The yoke that carries a drone's camera hangs on this rotating hub. Measure back from the yoke's rear face. The yoke's web is 3 mm thick, with a guide slot 11 mm wide and four screw slots for M3 on an 18 mm square, because it is shifted sideways by 4 mm each way to balance. Bearings of 12 mm bore sit at 21.5 to 26.5 and 39.5 to 44.5 mm, with a spacer between their inner rings, and their inner rings must be clamped from behind within a further 4.5 mm. The motor's magnet ring, 46 mm bore and 49 mm outside, starts at 19 mm. A fixed housing of 50 mm bore begins at 14.5 mm. A hardened 3 mm stop pin points down at 16.2 mm and stands 3.2 mm out of a 49 mm circle, in a notch that opens the housing's mouth back to 18.2 mm and stops the pin 47.5° to each side. Five leads up to 1.8 mm thick run along the axis. A 3 g landing hangs 71 N about 94 mm ahead of the datum; the motor gives 0.55 N m. It meets rain. Sixty a year.

The overhang governs. At the front bearing's middle, 24 mm behind the yoke, the moment is 71 N x 0.118 m, about 8.4 N m. A 12 mm journal with an 8 mm bore has a section modulus of 136 mm³, so it sees about 62 MPa, which 6061-T6 carries easily. The bore passes the leads.

It is turned from bar, with journal and magnet-ring seat in one chucking so that the motor's gap stays even. The journal's end has an M12 x 1 thread for a nut that clamps the inner rings against a 14.6 mm shoulder.

At the front, a pilot 10.97 mm across and 2 mm long runs in the yoke's slot without poking through the web. Four M3 threads, 7 mm deep, hold the yoke where it balances. Behind it a 32 mm neck leads to a 49 mm flange, which enters the housing's mouth with 0.5 mm of gap all round, save at the notch, and keeps most rain out, since the notch lies underneath. The flange has a radial hole, 6.8 mm deep, into which the stop pin is pressed.

The model, in build123d:

```python
"""Roll hub."""

from functools import cache
from math import cos, radians, sin
from build123d import *

PITCH = {2: 0.4, 2.5: 0.45, 3: 0.5, 4: 0.7, 6: 1}
RUN_OUT = 2  # pitches of drilled hole under a blind thread
LEAD_IN = 0.3
GLUE = 0.04
DOWEL_PRESS = 0.02
GIMBAL_BEARING = (12, 21, 5, 14.9)
GIMBAL_BORE = 8
CARRIER_T = 5
GIMBAL_RING = (46, 49)
HUB_DEPTH, STACK = {"roll": 19, "tilt": 4.5}, {"roll": 14, "tilt": 7}
FLANGE_DEPTH = {axis: HUB_DEPTH[axis] + STACK[axis] + 6.5 for axis in STACK}
NUT_L = 4.5
ROLL_NECK = (32, 13)
ROLL_PILOT = 11
ROLL_SCREWS = (18, 18)
ROLL_PIN_Z = -16.2
STOP_PIN = 3
CLAMP_SCREW_R = 11.3
CLAMP_PILOT, CLAMP_PILOT_L = 12, 1.5
DOWN = (Align.CENTER, Align.CENTER, Align.MAX)


def at(point, way):
    """A place whose z points along way."""
    return Plane(origin=point, z_dir=way).location


def grid(width, length):
    return [(a * width / 2, b * length / 2) for a in (-1, 1) for b in (-1, 1)]


def polar(radius, angle):
    return radius * cos(radians(angle)), radius * sin(radians(angle))


def radial(radius, angle, z):
    """A place on a round face, looking outward."""
    return at((*polar(radius, angle), z), (*polar(1, angle), 0))


def bore(places, d, depth):
    with Locations(*places):
        Cylinder(d / 2, depth, align=DOWN, mode=Mode.SUBTRACT)


def tapped(places, d, depth):
    """Blind metric threads, with the drilled room under them."""
    bore(places, d, depth)
    bore(places, d - PITCH[d], depth + RUN_OUT * PITCH[d])


def turned(profile, mode=Mode.ADD):
    """Revolves a half section of (diameter, z) about z."""
    corners = [(d / 2, 0, z) for d, z in profile]
    revolve(Face(Wire.make_polygon(corners)), Axis.Z, mode=mode)


SHOULDER, BEARING_GAP = GIMBAL_BEARING[3] - 0.3, 2.5
JOURNAL = GIMBAL_BEARING[0]
HUB_END = {axis: -FLANGE_DEPTH[axis] - CARRIER_T - NUT_L for axis in STACK}


def pilot_seat(bore_d):
    """The recess in the face of the tilt motor's hub; the roll hub has none."""
    depth = CLAMP_PILOT_L + 0.2
    return [(bore_d, -depth), (CLAMP_PILOT, -depth), (CLAMP_PILOT, -LEAD_IN), (CLAMP_PILOT + 2 * LEAD_IN, 0)]


def hub_profile(axis):
    disc, end = -HUB_DEPTH[axis], HUB_END[axis]
    if axis == "roll":
        face = [(GIMBAL_BORE, 2), (ROLL_PILOT - 0.03 - 2 * LEAD_IN, 2), (ROLL_PILOT - 0.03, 2 - LEAD_IN), (ROLL_PILOT - 0.03, 0), (ROLL_NECK[0], 0), (ROLL_NECK[0], -ROLL_NECK[1]),
                (GIMBAL_RING[1] - 2, -ROLL_NECK[1]), (GIMBAL_RING[1], -ROLL_NECK[1] - 1)]
    else:
        face = [*pilot_seat(GIMBAL_BORE), (2 * CLAMP_SCREW_R + 8, 0), (2 * CLAMP_SCREW_R + 8, -1.5), (GIMBAL_RING[1] - 1, -1.5), (GIMBAL_RING[1], -2)]
    return face + [(GIMBAL_RING[1], disc), (GIMBAL_RING[0] - GLUE, disc), (GIMBAL_RING[0] - GLUE, disc - 1.5), (SHOULDER, disc - 1.5), (SHOULDER, disc - BEARING_GAP),
                   (JOURNAL, disc - BEARING_GAP), (JOURNAL, end + 0.6), (JOURNAL - 1.2, end), (GIMBAL_BORE, end)]


ROLL_HUB_HOLES, ROLL_HUB_THREAD = [(x, y, 0) for x, y in grid(*ROLL_SCREWS)], 7
ROLL_PIN_HOLE, ROLL_PIN_DEPTH, PIN_SEAT = radial(GIMBAL_RING[1] / 2, 270, ROLL_PIN_Z), 6.8, STOP_PIN - DOWEL_PRESS


@cache
def make_roll_hub():
    """The hollow shaft, with the neck that carries the yoke and the flange for magnet ring and stop pin.

    z = 0 is the yoke's rear face; z points forward, so depths behind it are negative, and y points up.
    """
    with BuildPart() as hub:
        turned(hub_profile("roll"))
        tapped(ROLL_HUB_HOLES, 3, ROLL_HUB_THREAD)
        bore([ROLL_PIN_HOLE], PIN_SEAT, ROLL_PIN_DEPTH)
    return hub.part


result = make_roll_hub()
```
